A drone's headlamp unit, under 0.1 kg, has to be carried on the nose and closed at the back. One part does both. Take the back edge of the lamp's case as z = 0, with z forward and y up from the lamp's middle.

- Case: its outline is a slot shape 98 x 32 mm, with a raised middle narrowing from x = ±36 at y = 6 to x = ±23 at y = 21. It has bosses for 2.9 mm screws at x = ±18, y = 0.
- Circuit board: its back face lies at z = 6 and must be pressed forward against those bosses.
- Body shell: its mounting face lies at z = -7.5, with M3 holes at x = ±20, y = -28.
- Canopy: above y = -18 its face comes forward to z = -3.5; do not touch it.
- Vibration and rain. The yearly need is 2,000.

The canopy leaves 3.5 mm behind the lamp, so the back is a flat plate 2.5 mm thick with the case's outline. The shell can only be reached below the canopy's edge. Two 14 mm wide lugs therefore run down from the plate, and 8.4 mm posts behind them bridge the 5 mm to the shell. The M3 bolts pass through the posts and clamp solid material.

In front, two 10 mm posts stand 6 mm high and press the board on the case's bosses. They are counterbored from behind to 6.2 mm, so the screw heads sink in and a short screw still reaches the boss. One pair of screws thus holds case, board and bracket together.

The part is moulded in PA6-GF30. It parts on the plate's front face, and all posts and holes lie along the mould's opening, so no slides are needed.

The part in CadQuery (millimetres):

```python
"""Lamp bracket."""

import math
import cadquery as cq

DRAFT = 1
BORE_DRAFT = 0.6
CLEAR = {2.2: 2.5, 2.9: 3.3, 3: 3.4, 4: 4.5, 5: 5.5}  # clearance holes by screw
LAMP_Y = -174
LAMP_Z = 605
LAMP_W = 98
LAMP_H = 32
LAMP_CASE_SCREW = 18
LAMP_FOOT_X = 20
LAMP_FOOT_Z = 577
NOSE_PAD_Y = -166.5
LAMP_BOARD_Z = 6
PLATE = 2.5


def lean(length, angle=DRAFT):
    return length * math.tan(math.radians(angle))


def peg(x, y, d, start, end, draft):
    """A round boss along the plane's normal; it narrows by the draft on its way."""
    length = abs(end - start)
    return cq.Solid.makeCone(
        d / 2,
        d / 2 - lean(length, draft),
        length,
        cq.Vector(x, y, start),
        cq.Vector(0, 0, end - start),
    )


def bore(x, y, d, start, end, draft):
    """A round hole; it widens by the draft on its way."""
    return peg(x, y, d, start, end, -draft)


def lamp_face(thickness):
    """The headlamp's outline: two round ends and a raised middle."""
    middle = (
        cq.Workplane("XY")
        .polyline([(-36, 6), (36, 6), (23, 21), (-23, 21)])
        .close()
        .extrude(-thickness)
    )
    return cq.Workplane("XY").slot2D(LAMP_W, LAMP_H).extrude(-thickness).union(middle)


foot, back = LAMP_FOOT_Z - LAMP_Z, LAMP_Y - NOSE_PAD_Y

feet = (
    cq.Workplane("XY")
    .pushPoints([(-LAMP_FOOT_X, foot + 10), (LAMP_FOOT_X, foot + 10)])
    .slot2D(34, 14, 90)
    .extrude(-PLATE)
)
bracket = lamp_face(PLATE).union(feet)

for x in (-LAMP_FOOT_X, LAMP_FOOT_X):
    bracket = bracket.union(peg(x, foot, 8.4, -PLATE, back, DRAFT))
    bracket = bracket.cut(bore(x, foot, CLEAR[3], 0, back, BORE_DRAFT))

for x in (-LAMP_CASE_SCREW, LAMP_CASE_SCREW):  # these press the board on the case's bosses
    bracket = bracket.union(peg(x, 0, 10, 0, LAMP_BOARD_Z, DRAFT))
    bracket = bracket.cut(bore(x, 0, 6.2, LAMP_BOARD_Z - 2, -PLATE, DRAFT))
    bracket = bracket.cut(
        cq.Workplane("XY", origin=(x, 0, 0)).circle(CLEAR[2.9] / 2).extrude(LAMP_BOARD_Z)
    )

result = bracket
```
